960,000 of these sheets a year make 20,000 stator cores, each 24 mm high, for a wheel motor whose 20 magnets turn outside the core on an inner diameter of 76.94 mm at 330 rpm. The core sits on a 40.05 mm seat with one keyway, 4 mm wide and 1.2 mm deep, and carries 18 coils, each of 24 turns of wire 0.91 mm over the enamel, against 0.25 mm slot paper. Three Hall sensors, 4.1 mm wide and 1.5 mm thick, lie between teeth at a radius of 37.05 mm, at 120, 180 and 240 degrees from the keyway; the peak torque is 9 N m.

Ten pole pairs at 330 rpm give 55 Hz, slow enough for ordinary 0.5 mm electrical steel, and 48 sheets make the 24 mm. Close to a million a year pays for a progressive die.

The outside is 76 mm, which leaves a 0.47 mm air gap. Teeth are 5 mm wide. Half of a tooth's flux turns each way behind it and needs 2.5 mm; the ring there is 2.9 mm. Fifteen slot mouths are 2.6 mm wide, enough to lay the wire through. The other three are 4.5 mm and take the sensors.

A tooth in the bore, 3.85 mm wide and 1 mm high, enters the keyway with a little play, since the round seat does the centring. The wide mouths are symmetric about this key, so a sheet fits either way up and cannot be stacked wrongly.

The part in CadQuery (millimetres):

```python
"""Stator lamination."""

import math
import cadquery as cq

SHEET_T = 0.5
CORE_D = 76  # leaves an air gap of 0.47
CORE_BORE = 40
TEETH, TOOTH_W = 18, 5
TOOTH_PITCH = 360 / TEETH
SLOT_FLOOR_R, SHOE_R = 22.9, 36.5
MOUTH_W, HALL_MOUTH_W, SLOT_CORNER_R = 2.6, 4.5, 0.3
KEY_W, KEY_DEPTH, KEY_ANGLE = 4, 1.2, 270
KEY_TOOTH = (KEY_DEPTH - 0.2, KEY_W - 0.15)
HALL_MOUTHS = (30, 90, 150)  # 120 electrical degrees apart, and symmetric about the key, so that a sheet fits either way up


def tan(degrees):
    return math.tan(math.radians(degrees))


def turned(point, degrees):
    """A point of the xy plane, turned about the origin."""
    x, y = point
    c, s = math.cos(math.radians(degrees)), math.sin(math.radians(degrees))
    return (x * c - y * s, x * s + y * c)


def slot_outline(inset, mouth):
    """A stator slot on +x, drawn inset from the steel all round, with a mouth of that width that runs out past the core."""
    half = TOOTH_PITCH / 2
    side, shoe, floor = TOOTH_W / 2 + inset, SHOE_R - inset, SLOT_FLOOR_R + inset
    cos = math.cos(math.radians(half))
    points = [(floor, floor * tan(half) - side / cos), turned((shoe, -side), half), (shoe / cos - mouth / 2 * tan(half), mouth / 2), (CORE_D / 2 + 1, mouth / 2)]
    return [(x, -y) for x, y in points] + points[::-1]


def slot_angles():
    return [(k + 0.5) * TOOTH_PITCH for k in range(TEETH)]


def lamination_slot(mouth):
    return (
        cq.Workplane("XY")
        .polyline(slot_outline(0, mouth))
        .close()
        .extrude(SHEET_T)
        .edges("|Z")
        .fillet(SLOT_CORNER_R)
    )


def lamination_bore():
    """The bore, with the tooth that keys the stack to the carrier."""
    tooth = (
        cq.Workplane("XY")
        .center(CORE_BORE / 2, 0)
        .rect(2 * KEY_TOOTH[0], KEY_TOOTH[1])
        .extrude(SHEET_T)
        .edges("|Z")
        .fillet(SLOT_CORNER_R)
        .rotate((0, 0, 0), (0, 0, 1), KEY_ANGLE)
    )
    return cq.Workplane("XY").circle(CORE_BORE / 2).extrude(SHEET_T).cut(tooth)


lamination = cq.Workplane("XY").circle(CORE_D / 2).extrude(SHEET_T).cut(lamination_bore())
for angle in slot_angles():
    slot = lamination_slot(HALL_MOUTH_W if angle in HALL_MOUTHS else MOUTH_W)
    lamination = lamination.cut(slot.rotate((0, 0, 0), (0, 0, 1), angle))

result = lamination
```
